Each side of a welding robot's forked forearm has an open belt drive that must be shut off from spatter, dust and knocks, on a flat face 88 mm wide with round ends centred 5 mm ahead of and 140 mm behind the wrist's axis. From that axis, along and across, the face has M3 threads 8 mm deep at (44.5, 0), (-178.5, 0), (-46, ±38.5) and (-118, ±38.5); a pulley hub at the axis rises 14 mm above the face, and the belt and a 29 mm pulley flange rise up to 8 mm, with the motor's pulley, whose shaft end rises 11 mm, 92.5 mm behind the axis on one side and 140 mm on the other. Two go on every robot, 600 a year.

The two sides differ only in where the motor's pulley sits. A cover that is symmetrical across and open along its whole length fits both, so one pattern serves all 600. It is sand cast in A356 and milled on its sole.

The outline follows the face: 233 mm long and 88 mm wide. The cover is 19 mm high with a 3.5 mm top, so its inside is 15.5 mm deep and clears the tallest hub by 1.5 mm. The rim on the face is about 9 mm wide. The sides lean in by 12°, and the top edge is rounded to 4 mm.

Screws through the full height would be long, so six notches, open to the outside, lower the heads to 10 mm above the sole. M3 × 16 screws then reach 6 mm into the forearm. The price is a thin wall, about 1.2 mm, behind every notch but the front one, which is the weak spot in a hard knock.

The part in build123d (millimetres):

```python
"""Forearm cover."""

import math
from functools import cache
from typing import NamedTuple
from build123d import *

X, Y, Z, O = Vector(1, 0, 0), Vector(0, 1, 0), Vector(0, 0, 1), Vector(0, 0, 0)
CUT = Mode.SUBTRACT
STOCK = 3  # on machined faces of castings
PITCH = {3: 0.5, 4: 0.7, 5: 0.8, 6: 1, 8: 1.25, 10: 1.5, 14: 2, 16: 2, 32: 1.5}
TAP_DRILL = {3: 2.5, 4: 3.3, 5: 4.2, 6: 5, 8: 6.8, 10: 8.5, 14: 12, 16: 14, 32: 30.5}
CLEAR = {3: 3.4, 4: 4.5, 5: 5.5, 6: 6.6, 8: 9, 10: 11, 14: 15.5, 16: 18}
SINK = {3: 6, 4: 8, 5: 10, 6: 11, 8: 15, 10: 26, 14: 37}  # M10 and M14 with their washers


def square_to(way, at=O):
    """The plane through at that faces way."""
    across = Y if abs(way.X) > 0.9 else X
    return Plane(at, x_dir=across - way * across.dot(way), z_dir=way)


def outline(points, plane=Plane.XY):
    """A sketch through corners (u, v), or (u, v, radius) where they are rounded."""
    face = Face(Wire.make_polygon([p[:2] for p in points]))
    for radius in sorted({p[2] for p in points if len(p) > 2}):
        spots = [Vector(p[:2]) for p in points if p[2:] == (radius,)]
        face = face.fillet_2d(radius, [v for v in face.vertices() if any((Vector(v) - s).length < 1e-6 for s in spots)])
    return plane * (face if face.normal_at().Z > 0 else -face)


def oblong(u0, u1, v0, v1, radius=0, plane=Plane.XY):
    return outline([(*p, radius) if radius else p for p in ((u0, v0), (u1, v0), (u1, v1), (u0, v1))], plane)


def disc(d, plane=Plane.XY, at=(0, 0)):
    return plane * Pos(*at) * Face(Wire.make_circle(d / 2))


def belted(a, ra, b, rb, plane=Plane.XY):
    """Two circles and the tangents that join them."""
    a, b = Vector(a), Vector(b)
    way, turn = (b - a).normalized(), math.degrees(math.acos((ra - rb) / (b - a).length))
    left, right = way.rotate(Axis.Z, turn), way.rotate(Axis.Z, -turn)
    return plane * Face(Wire([
        Edge.make_three_point_arc(a + left * ra, a - way * ra, a + right * ra), Edge.make_line(a + right * ra, b + right * rb),
        Edge.make_three_point_arc(b + right * rb, b + way * rb, b + left * rb), Edge.make_line(b + left * rb, a + left * ra)]))


def steps(*rings):
    """Profile corners for (diameter, from, to) rings, one after the other."""
    return [p for d, a, b in rings for p in ((d / 2, a), (d / 2, b))]


def both(size, middle=0):
    return middle - size, middle + size


class Holes(NamedTuple):
    """Equal holes. way points out of the metal; thread is the tapped length; sink is the diameter and depth of a counterbore for the screw's head."""
    way: Vector
    at: list
    d: float
    depth: float
    blind: bool = False
    thread: float = 0
    sink: tuple = ()
    reamed: bool = False
    point: float = 140  # of the drill

    def profile(self):
        core = TAP_DRILL[self.d] if self.thread and self.blind else self.d
        rings = [(self.sink[0], STOCK, -self.sink[1])] if self.sink else []
        top = rings[0][2] if rings else 0.2
        rings += [(self.d, top, -self.thread), (core, -self.thread, -self.depth)] if core < self.d else [(self.d, top, -self.depth)]
        return [(0, rings[0][1]), *steps(*rings), (0, -self.depth - self.blind * core / 2 / math.tan(math.radians(self.point / 2)))]

    def cutters(self):
        one = Solid.revolve(outline(self.profile(), Plane.XZ), 360, Axis.Z)
        return [square_to(self.way, p) * one for p in self.at]

    def moved(self, by):
        return self._replace(at=[p + by for p in self.at])

    def heads(self):
        """Where the heads of their screws bear."""
        return [Location(square_to(self.way, p - self.way * (self.sink[1] if self.sink else 0))) for p in self.at]

    def threads(self):
        return [{"male": False, "d": self.d, "pitch": PITCH[self.d], "from": list(p), "to": list(p - self.way * self.thread)} for p in self.at]


def clear(way, at, size, depth, sink=0):
    return Holes(way, at, CLEAR[size], depth, sink=(SINK[size], sink) if sink else ())


class Flat(NamedTuple):
    """A milled face about at: size is (d,) or (u, v); rise is the stock on it."""
    way: Vector
    at: Vector
    size: tuple
    rise: float = STOCK + 3

    def outline(self, radius=0):
        plane = square_to(self.way, self.at)
        return disc(self.size[0], plane) if len(self.size) == 1 else oblong(*both(self.size[0] / 2), *both(self.size[1] / 2), radius, plane)

    def cutters(self):
        return [Solid.extrude(self.outline(), self.way * self.rise)]


class Pocket(NamedTuple):
    """A milled pocket: floor is its outline, where it lies."""
    way: Vector
    floor: Face
    depth: float

    def cutters(self):
        return [Solid.extrude(self.floor, self.way * self.depth)]


def machine(*features):
    """Cuts flats, seats and holes from the piece that is being built."""
    for feature in features:
        add(feature.cutters(), mode=CUT)


FORK_R, FORK_BACK, FORK_NOSE = 44, -140, 5  # centres of the round ends
COVER_SPOTS = [(FORK_NOSE + FORK_R - 4.5, 0), (FORK_BACK - FORK_R + 5.5, 0), *((x, z) for x in (-46, -118) for z in both(FORK_R - 5.5))]  # x and y on the sole; the second is called z here and in the notches and bolts below
COVER_H, COVER_WALL, COVER_RIM, COVER_LEAN, COVER_EDGE = 19, 3.5, 9, 12, 4
COVER_SEAT, NOTCH_W = 10, 6.4
COVER_BOLTS = clear(Z, [Vector(x, z, COVER_SEAT) for x, z in COVER_SPOTS], 3, COVER_SEAT)
COVER_NOTCHES = [Pocket(Z, belted((x, z), NOTCH_W / 2, (x, z + math.copysign(8, z)) if z else (x + math.copysign(8, x), z), NOTCH_W / 2, Plane.XY.offset(COVER_SEAT)), COVER_H - COVER_SEAT + 1) for x, z in COVER_SPOTS]
COVER_FACE = Flat(-Z, X * (FORK_BACK + FORK_NOSE) / 2, (250, 100))


def fork_outline(r, plane):
    return belted((FORK_BACK, 0), r, (FORK_NOSE, 0), r, plane)


@cache
def forearm_cover_skin():
    with BuildPart() as skin:
        extrude(fork_outline(FORK_R + STOCK * math.tan(math.radians(COVER_LEAN)), Plane.XY.offset(-STOCK)), COVER_H + STOCK, taper=COVER_LEAN)
        fillet(skin.edges().group_by(Axis.Z)[-1], COVER_EDGE)
    return skin.part


@cache
def forearm_cover_room():
    mouth = fork_outline(FORK_R - COVER_RIM, Plane.XY.offset(-STOCK))
    with BuildPart() as room:
        extrude(mouth, COVER_H - COVER_WALL + STOCK, taper=4)
        fillet(room.edges().group_by(Axis.Z)[-1], 2)
        extrude(-mouth, 20, taper=5)
    return room.part


with BuildPart() as cover:
    add(forearm_cover_skin())
    add(forearm_cover_room(), mode=CUT)
    machine(COVER_FACE, *COVER_NOTCHES, COVER_BOLTS)

result = cover.part
```
